This rod pushes a plastic T-bar, 1.0 mm in diameter, past a knife and out through a hollow needle. Datum: the drive pin of the carriage that moves it.

- Its tip must stand 65 mm ahead of the pin, and it strokes 44 mm.
- The needle's bore is 1.24 mm, with a slightly flared mouth. Play can bring the rod up to 0.2 mm off centre there.
- The carriage is plastic, moulded round the rod's tail. The space for the tail lies 7 to 12.5 mm ahead of the pin and is 4 mm wide and 2.8 mm high. The tail must resist both push and pull.

Cutting takes 10 N. A jam can reach 94 N, with 39 mm of the rod unsupported. Dry indoor use. Quantity: 200,000 a year.

Buckling decides the material and the bore decides the diameter. At 1.0 mm the rod has 0.12 mm all round in the needle. In steel, over 39 mm and with its tail held, it buckles at about 130 N, above the 94 N of a jam. I use hard spring wire, straightened and cut, so that it springs back if it bows.

The tip has a 0.2 mm chamfer, which leads it past the knife and into the flared mouth when it arrives off centre.

The tail is hammered flat over 2 mm, to about 2.0 x 0.4 mm, with a 1.2 mm transition from the round. The wide flat keys the rod against pull, and the end face and the thinned faces take the push. No second piece or cross hole is needed. The tail ends 8.5 mm ahead of the pin, which leaves 1.5 mm of plastic behind it and about 1 mm on each side.

The model, in FreeCAD:

```python
"""Ejector rod."""

import FreeCAD as App
import Part
from FreeCAD import Vector

AXIS = 115.5
TIP = (92, AXIS)
ROD_D, ROD_TIP, ROD_TAIL, ROD_FLAT, ROD_CHAMFER = 1, 27, -8.5, 2, 0.2

# drawn along Z, then turned onto X
neck = ROD_TAIL - ROD_FLAT - 1.2 * ROD_D
end = ROD_TIP - TIP[0]
rod = Part.makeCylinder(ROD_D / 2, neck - end, Vector(0, 0, end))
rod = rod.makeChamfer(
    ROD_CHAMFER,  # leads it past the knife and into the needle
    [e for e in rod.Edges if e.CenterOfMass.z < end + 0.01],
)

x, y, z = 1.96 * ROD_D / 2, 0.4 * ROD_D / 2, ROD_TAIL - ROD_FLAT
section = Part.makePolygon(
    [
        Vector(-x, -y, z),
        Vector(x, -y, z),
        Vector(x, y, z),
        Vector(-x, y, z),
        Vector(-x, -y, z),
    ]
)
circle = Part.Wire(Part.makeCircle(ROD_D / 2, Vector(0, 0, neck)))
taper = Part.makeLoft([circle, section], True)
# the hammered tail keys it in the slide
flat = Part.Face(section).extrude(Vector(0, 0, ROD_FLAT))

result = rod.fuse(taper).fuse(flat)
result.Placement = App.Placement(Vector(0, 0, 0), App.Rotation(Vector(1, 1, 1), 120))
Part.show(result)
```
